- Covers a computer's fan on a robot's upper back and lets its warm air out.
- Datum: the hip axis; z up, y to the rear.
- Back shell: y 123 at z 392, 124 at z 445, 118 at z 480; it ends in a seam at z 502. Its opening is 88 mm wide, from z 376 to 474. It comes off to the rear.
- Shoulder yoke: a separate cover, which carries the same surface on above the seam and closes over at z 538.
- The fan behind that opening blows to the rear from y 103. Its ring is 56 mm outside and 22 mm inside.
- The head, tilted fully back, comes down to about z 610 above this place.
- Indoor dust; people may push the robot here.
- 40 a year.

The fan's ring has 2,080 mm² of free area, and the outlet should not choke it. Nine slots, 56 × 4 mm, give 1,985 mm², nearly the same.

The cover is a hollow bulge with a 2.2 mm wall, printed in resin and painted; its recess and hollow would need a mould with slides. It is up to 114 mm wide, so it overlaps the 88 mm opening on both sides and leaves a rim to bond. Only the edge below z 502 gets adhesive: above that it lies on the yoke, and a bond there would lock the back shell to it. Its front edge is cut to the back's own surface, less 0.15 mm for adhesive.

At the rear it reaches y 160. That leaves room between fan and slots for the air to spread. The top ends at z 565, some 45 mm under the tilted head. An arched recess, 62 mm wide, faces the neck. The foot is closed and about 6 mm thick.

The model, in CadQuery:

```python
"""Back hump. Its top shows behind the neck, as a rim round an arched recess."""

import math
import cadquery as cq

WALL = 2.2  # printed shells
BOND = 0.15  # adhesive under trims and pads
TORSO_ROWS = [(50, 99, -84, 80, 3.6, 2.8), (120, 103, -84, 82, 3.4, 2.7), (170, 109, -85, 85, 3.2, 2.6), (260, 130, -88, 98, 3, 2.4), (340, 148, -91, 116, 3, 2.4),
              (392, 154, -92, 123, 3, 2.4), (445, 161, -86, 124, 2.9, 2.4), (480, 164, -75, 118, 2.8, 2.4), (538, 164, -70, 112, 2.8, 2.4)]
TORSO_TOP = (46, 0.55)


def cross_section(z, half, front, back, full_front, full_back):
    """A superellipse at height z, as a front and a rear spline."""
    middle, edges = (front + back) / 2, []
    for reach, power in ((back - middle, full_back), (front - middle, full_front)):
        fine = [(half * math.copysign(abs(math.cos(t)) ** (2 / power), math.cos(t)), middle + reach * (abs(math.sin(t)) ** (2 / power) if 0 < k < 240 else 0), z)
                for k, t in ((k, k * math.pi / 240) for k in range(241))]
        run = [0]
        for p, q in zip(fine, fine[1:]):
            run.append(run[-1] + math.dist(p, q))
        points = [fine[0]]
        for k in range(1, 12):
            s = run[-1] * k / 12
            i = sum(r <= s for r in run) - 1
            points.append(tuple(p + (q - p) * (s - run[i]) / (run[i + 1] - run[i]) for p, q in zip(fine[i], fine[i + 1])))
        points.append(fine[-1])
        ways = [cq.Vector(0, math.copysign(run[-1] / 12, way * reach), 0) for way in (1, -1)]
        edges.append(cq.Edge.makeSpline([cq.Vector(*p) for p in points], tangents=ways, parameters=list(range(13)), scale=False))
    return cq.Wire.assembleEdges(edges)


def closing(row, depth, taper):
    """Rows that close an end over depth: a barrel about x at taper 0, a dome at taper 1."""
    z, half, front, back, *full = row
    middle = (front + back) / 2
    return [(z + depth * (1 - math.sqrt(1 - f * f)), half * (1 - taper * (1 - f)), middle + (front - middle) * f, middle + (back - middle) * f, *full)
            for f in (0.12, 0.2, 0.3, 0.4, 0.5, 0.6, 0.7, 0.8, 0.87, 0.93, 0.97, 0.99, 1)]


def evenly(rows, pace):
    """Rows at steps that are even for pace, on curves through the given ones that never overshoot them."""
    steps = [math.hypot(b[0] - a[0], max(abs(v - u) for u, v in zip(a[1:4], b[1:4]))) for a, b in zip(pace, pace[1:])]
    rates = [[(v - u) / h for u, v in zip(a, b)] for a, b, h in zip(rows, rows[1:], steps)]
    slopes = [rates[0], *([2 * p * q / (p + q) if p * q > 0 else 0 for p, q in zip(a, b)] for a, b in zip(rates, rates[1:])), rates[-1]]
    out, count = [], min(max(round(sum(steps) / 18), 7), 32)
    for i in range(count):
        s, k = i * sum(steps) / (count - 1), 0
        while k < len(steps) - 1 and s > steps[k]:
            s, k = s - steps[k], k + 1
        t, h = s / steps[k], steps[k]
        out.append([(1 + 2 * t) * (1 - t) ** 2 * a + t * (1 - t) ** 2 * h * p + t * t * (3 - 2 * t) * b + t * t * (t - 1) * h * q
                    for a, b, p, q in zip(rows[k], rows[k + 1], slopes[k], slopes[k + 1])])
    return out


def skin(rows, inset, end):
    """A smooth solid through rows. inset moves its surface inward (outward if negative); end, (depth, taper), closes its top."""
    def slope(k, i):
        a, b = rows[max(k - 1, 0)], rows[min(k + 1, len(rows) - 1)]
        return math.hypot(1, (b[i] - a[i]) / (b[0] - a[0]))

    def laid(by):
        out = [(r[0], r[1] - by * slope(k, 1), r[2] + by * slope(k, 2), r[3] - by * slope(k, 3), *r[4:]) for k, r in enumerate(rows)]
        first, *rest, last = out
        if by > 0:
            first = (first[0] - 0.2, *first[1:])
        top = closing((last[0] - by, *last[1:]), by - end[0], end[1])
        return [first, *rest, *reversed(top)]

    return cq.Workplane(obj=cq.Solid.makeLoft([cross_section(*row) for row in evenly(laid(inset), laid(0))]))


PACK_ROWS = [(356, 50, 60, 128, 3, 3), (400, 57, 66, 150, 3, 3), (490, 54, 82, 158, 3, 3), (565, 44, 96, 160, 2.8, 2.8)]
PACK_TOP = (34, 0.6)
PACK_ARCH_Y = 118


def pack_arch(by=0.0):
    """The arched recess, with its sides and floor moved outward."""
    return (
        cq.Workplane("XZ")
        .center(0, 522)
        .rect(62 + 2 * by, 64 + 2 * by)
        .extrude(-(PACK_ARCH_Y + by))
        .edges("|Y")
        .fillet(22 + by)
    )


cavity = skin([(PACK_ROWS[0][0] + 6, *PACK_ROWS[0][1:]), *PACK_ROWS[1:]], WALL, PACK_TOP).cut(pack_arch(WALL), clean=False)

slots = (
    cq.Workplane("XZ", origin=(0, 135, 0))
    .pushPoints([(0, z) for z in range(410, 491, 10)])
    .slot2D(56, 4)
    .extrude(-65)
)

hump = (
    skin(PACK_ROWS, 0, PACK_TOP)
    .cut(pack_arch(), clean=False)
    .cut(cavity, clean=False)
    .cut(skin(TORSO_ROWS, -BOND, TORSO_TOP), clean=False)
    .cut(slots, clean=False)
)

result = hump
```
